We need grip under the feet of a small walking robot. Each foot is a flat plate, 65 × 126 mm with 10 mm corner radii, and gets one of these along each long side: four a year.

Take the plate's centre as datum. Countersinks for screws reach out to 27.9 mm from the centreline and must stay uncovered; the plate ends at 32.5 mm. The piece is glued to the underside.

The robot pushes off by tipping a foot up to 27° onto its long edge, with as much as 14 N on it. The metal must not touch the floor then. Floors are smooth, dry and indoors.

Between the countersinks and the plate's edge there is a band 4.6 mm wide. A 4 mm rubber strip fits it with 0.3 mm to spare on each side, and puts the support as far out as it can go.

I cut it from 1 mm sheet. When the foot tips, it turns on the strip's outer edge, with the plate's edge 0.3 mm further out and 1 mm higher. Metal would touch at atan(1 / 0.3) = 73°, so at 27° the foot still stands on rubber, before the rubber gives.

The length is 112 mm. The ends are rounded, and run slightly into the plate's corner radii without overhanging them.

CAD program (build123d, mm):

```python
"""Sole pad, drawn about its own middle, floor side on z = 0; on the foot that middle lies 30.2 mm to one side of the plate's centre."""

from build123d import *

PAD = (112, 4, 1)  # a sole pad along each side, so that the foot bears out to its edges

with BuildPart() as pad:
    with BuildSketch():
        SlotOverall(*PAD[:2], rotation=90)
    extrude(amount=PAD[2])

result = pad.part
```
